Two of these carry the yoke of a hand-pumped jack, one at each side: 8,000 a year. Measure from the side plate's inner face, towards the middle of the jack.

- The plate is 8 mm aluminium with a 12 mm hole. Outside there is room for a screw head and washer only.
- The yoke's leg has a 16 mm bore and lies from 0.7 to 22.5 mm. It swings 60 degrees at every stroke.
- The leg must not wander inwards, where the pumps are.
- The load is up to 6.8 kN across the stud, at the middle of the leg.
- The yoke is put between the plates with the studs already in it.
- The pivot is greased and works in damp and dust.

The stud stands out from the plate like a bracket: 6.8 kN at 11.6 mm makes 79 N·m. The 12 mm spigot alone, hollowed by a thread, would see about 600 MPa. So the stud needs a shoulder that an M8 screw pulls hard against the plate. The end of the 16 mm body would be too narrow for that. At 10 kN of clamping it would be about to tip on its rim. To keep all of it seated would take 25 kN, and an M8 screw gives about 16.

Nor would the plate stand it. Such a shoulder would bear only on a ring from 12 to 15.9 mm across, and at full load that ring would press with over 400 MPa, however hard the screw pulls. The plate's 6061-T6 yields at about 275 MPa, so the stud would bed in, rock and work loose. So it has a collar 24 mm across and 4 mm thick against the plate. The yoke's designer is asked to spot face each leg for the collar, 25 mm across, back to 4.3 mm from the plate. The middle of the bore that is left lies at 13.4 mm, so the moment grows to 91 N·m, but at 16 kN of clamping the collar presses with only about 125 MPa, and it would tip only below 8 kN. To keep all of it seated would still take 24 kN, so at full load one side of its rim lifts a little at every stroke, and the screw must be set with thread locker. In the body, where it leaves the collar 9.4 mm from the load, the stress is about 173 MPa, which suits C45. The yoke is one casting, so the two collars also keep its legs from wandering.

The spigot is 7.5 mm long, shorter than the plate is thick, so the washer clamps the plate and not the spigot's end.

The body ends at 22.8 mm, just past the leg, and has no head. The stud goes into the yoke from outside, collar last, and the plates then close on the spigots from the sides. It is turned and tapped from bar, then zinc plated.

The part in CadQuery (millimetres):

```python
"""Yoke stud."""

import math
import cadquery as cq

COARSE = {6: 1, 8: 1.25, 10: 1.5, 16: 2}  # thread pitches
POINT = math.tan(math.radians(31))  # depth of a 118 degree drill point over its radius
PLAY = 0.1  # of a pin in a reamed hole
INSIDE, PLATE_T = 59, 8  # middle to a plate's inner face; thickness
SPIGOT_D, SPIGOT_L = 12, PLATE_T - 0.5  # of the pivot studs in the plates
YOKE_GAP = 73
YOKE_STUD = 16
STUD_COLLAR_D, STUD_COLLAR_T = 24, 4  # bears on the plate, in a spot face of the yoke's leg


def screw_hole(size, depth):
    """Drill, its depth, tap and its depth for a coarse screw."""
    return round(size - COARSE[size] + 0.01, 1), depth + 2 * COARSE[size], size, depth


neck = INSIDE - YOKE_GAP / 2 + 0.3

# A stud that an M8 screw draws into the side plate; z = 0 is the plate's inner face.
stud = (
    cq.Workplane("XY", origin=(0, 0, -SPIGOT_L))
    .circle((SPIGOT_D - PLAY) / 2)
    .extrude(SPIGOT_L)
    .faces(">Z")
    .workplane()
    .circle(STUD_COLLAR_D / 2)
    .extrude(STUD_COLLAR_T)
    .faces(">Z")
    .workplane()
    .circle((YOKE_STUD - PLAY) / 2)
    .extrude(neck - STUD_COLLAR_T)
    .faces("<Z or >Z")
    .edges()
    .chamfer(0.3)
)

# A drilled hole with its point, tapped at its mouth.
d, depth, tap, tap_depth = screw_hole(8, 12)
hole = (
    cq.Workplane("XZ", origin=(0, 0, -SPIGOT_L))
    .polyline([
        (0, 0),
        (tap / 2, 0),
        (tap / 2, tap_depth),
        (d / 2, tap_depth),
        (d / 2, depth),
        (0, depth + d / 2 * POINT),
    ])
    .close()
    .revolve(360, (0, 0, 0), (0, 1, 0))
)

result = stud.cut(hole)
```
